Design the top cover of a serving robot's round base, 2,000 a year. It is seen by guests, wiped daily and gets spills. Datum: middle of the chassis deck's top; x left, y rear, in mm.

It continues the skirts, radius 240, and its top is 60 up. The deck has M4 threads at (±182, ±55). Hands need an opening of 330 x 130 in the middle to reach the electronics, which stand 42 high. A lid, 404 x 188 x 1.9, closes it flush, with M3 screws at (±50, ±87.5) and (±160, ±87.5), over a gasket frame 396 x 162, 8 wide, squeezed to 1.5.

The bottom tray snaps into rubber catches, 10 across and 9 deep, at (±150, ±110), and brings 100 N, or 150 N from a leaning hand. The uprights' feet and cables pass the top at (0, ±216) and need 106 x 20. Under each upright a foam seal, 128 wide and squeezed to 1, lies on the top round its opening. Speakers, 40 across, sit behind the side wall at x ±228, 31 up.

One moulding in ABS, 3 mm thick, gives ring and top without a seam where soup could enter. At 2,000 a year it pays for a tool with two slides, which the speaker holes need: 48 holes of 2.2 mm on each side, square to the mould's draw.

The deck screws sit in 11 mm wells whose walls reach down to the deck, so they also prop the top. They lie inside the gasket's frame and vanish under the lid. The lid's own screws lie outside the gasket; their brass inserts and the tray's catches therefore sit in blind holes, and no spill gets through.

The lid's recess is 1.9 mm deep with 0.6 mm of gap round it, and the gasket's seat is 1.5 mm deeper. Ribs, 1.8 mm thick against sink marks, stiffen the top under the tray. They hang 13 mm down and end 2 mm above the electronics. The hand opening is 340 x 140 mm, those for the feet 110 x 26 mm.

The model, in FreeCAD:

```python
"""Band. The origin is on the floor, 300 below the middle of the deck's top."""

import FreeCAD as App
import Part
from FreeCAD import Vector
from math import radians, tan

SHEET_T = 1.9
WALL = 3
DRAFT = 0.6  # degrees
TAPER = tan(radians(DRAFT))
SEAM = 0.6  # gap between two covers
CLEAR = {3: 3.4, 4: 4.5, 5: 5.5, 6: 6.6, 8: 9}  # clearance holes for metric screws
UP = Vector(0, 0, 1)
DOWN = Vector(0, 0, -1)
SIDES = (1, -1)


def four(x, y):
    """The corners of a centred rectangle."""
    return [(x, y), (-x, y), (-x, -y), (x, -y)]


BASE_R = 240
BAND_Z = 300
BASE_TOP = 360
SPEAKER_Z, GRILLE_D, GRILLE_PITCH = 331, 2.2, 5.8
GRILLE_COLUMNS = (2, 5, 6, 7, 8, 7, 6, 5, 2)  # holes in each column
BAND_SCREWS = four(182, 55)  # under the lid
BAND_RIB_X, BAND_RIB_Y, BAND_RIB_H = 75, 75, 13
BAND_OPENING_Y, BAND_OPENING = 216, (110, 26, 3)  # for a foot and its cable
BAND_WINDOW = (340, 140, 10)  # the way to computer, controller and their plugs
LID, LID_SCREWS = (404, 188, 6), four(50, 87.5) + four(160, 87.5)  # it shuts the window and lies flush under the bottom tray
LID_INSERT = (4, 6)  # brass, M3; the holes are blind
GASKET = (396, 162, 12)
GASKET_GAP = 1.5
LID_Z = BASE_TOP - SHEET_T
TRAY_SCREWS = four(150, 110)
TRAY_RIB = 1.8
CATCH_D = 10
CATCH_L = 9
DECK_TOP = 300


def peg(at, way, d, length, draft=DRAFT):
    """A drafted boss or core pin, d across at its start; it widens along its way, or narrows if the draft is negative."""
    return Part.makeCone(d / 2, d / 2 + length * tan(radians(draft)), length, Vector(*at), way)


def rounded_rectangle(width, length, radius, z):
    """A centred wire at height z"""
    centres = four(width / 2 - radius, length / 2 - radius)
    arcs = [Part.makeCircle(radius, Vector(x, y, z), UP, 90 * k, 90 * (k + 1)) for k, (x, y) in enumerate(centres)]
    edges = []
    for k, arc in enumerate(arcs):
        following = arcs[(k + 1) % 4]
        edges += [arc, Part.makeLine(arc.Vertexes[-1].Point, following.Vertexes[0].Point)]
    return Part.Wire(edges)


def grille_holes():
    return [((k - len(GRILLE_COLUMNS) // 2) * GRILLE_PITCH, SPEAKER_Z + (j - (count - 1) / 2) * GRILLE_PITCH) for k, count in enumerate(GRILLE_COLUMNS) for j in range(count)]


def band_body(inset=0):
    r, h = BASE_R - inset, BASE_TOP - inset - BAND_Z
    body = Part.makeCone(r, r - TAPER * h, h, Vector(0, 0, BAND_Z))
    rim = [e for e in body.Edges if e.CenterOfMass.z > BAND_Z + h - 0.01]
    return body.makeChamfer(1, rim) if inset else body.makeFillet(1, rim)


def band_wells():
    """The wells through which the band is screwed to the deck"""
    return [peg((x, y, DECK_TOP + WALL), UP, 11, BASE_TOP - DECK_TOP) for x, y in BAND_SCREWS]


def lid_recess(grow=0):
    """The seats of lid and gasket, or with grow the seats and their walls"""
    seats = []
    for (width, length, radius), z, room in ((LID, LID_Z, SEAM), (GASKET, LID_Z - GASKET_GAP, 1)):
        wires = []
        for height in (z - grow, BASE_TOP):
            wider = room + grow + TAPER * (height - z + grow)
            wires.append(rounded_rectangle(width + 2 * wider, length + 2 * wider, radius + wider, height))
        seats.append(Part.makeLoft(wires, True, True))
    return seats[0].fuse(seats[1])


def band_pockets():
    """Blind holes for the lid's inserts and the bottom tray's catches"""
    d, length = LID_INSERT
    return [peg((x, y, LID_Z), DOWN, d, length + 1.5, -0.55) for x, y in LID_SCREWS] + [peg((x, y, BASE_TOP), DOWN, CATCH_D, CATCH_L, -0.55) for x, y in TRAY_SCREWS]


under, well_x = BASE_TOP - WALL, BAND_SCREWS[0][0]


def rib(x, y, width, length):
    """A drafted rib that hangs from the band's top"""
    wires = []
    for depth in (0, BAND_RIB_H):
        corners = [Vector(x + u, y + v, under - depth) for u, v in four(width / 2 - TAPER * depth, length / 2 - TAPER * depth)]
        wires.append(Part.makePolygon(corners + corners[:1]))
    return Part.makeLoft(wires, True, True)


band = band_body().cut(band_body(WALL))

# ribs under the bottom tray
ribs = [rib(0, side * BAND_RIB_Y, 2 * well_x, TRAY_RIB) for side in SIDES]
ribs += [rib(side * well_x, 0, TRAY_RIB, 270) for side in SIDES]
ribs += [rib(x, y, TRAY_RIB, 115) for x, y in four(BAND_RIB_X, BAND_RIB_Y + 115 / 2)]
band = band.multiFuse(ribs).removeSplitter()

band = band.fuse(lid_recess(WALL)).removeSplitter()
bosses = []
for places, z, d in ((BAND_SCREWS, DECK_TOP, 16), (LID_SCREWS, LID_Z - LID_INSERT[1] - 3.5, 8), (TRAY_SCREWS, BASE_TOP - CATCH_L - 2, CATCH_D + 4)):
    bosses += [peg((x, y, z), UP, d, under - z) for x, y in places]
band = band.multiFuse(bosses).removeSplitter()

band = band.cut([lid_recess(), *band_wells(), *band_pockets()])
band = band.cut([Part.makeCylinder(CLEAR[4] / 2, WALL + 2, Vector(x, y, DECK_TOP - 1)) for x, y in BAND_SCREWS])

window = Part.Face(rounded_rectangle(*BAND_WINDOW, BASE_TOP)).extrude(DOWN * BAND_RIB_H)
opening = Part.Face(rounded_rectangle(*BAND_OPENING, BASE_TOP)).extrude(DOWN * BAND_RIB_H)
band = band.cut([window] + [opening.translated(Vector(0, side * BAND_OPENING_Y, 0)) for side in SIDES])

for side in SIDES:
    start = side * (BASE_R - 3) - 5
    band = band.cut([Part.makeCylinder(GRILLE_D / 2, 10, Vector(start, y, z), Vector(1, 0, 0)) for y, z in grille_holes()])

result = band.removeSplitter()
Part.show(result)
```
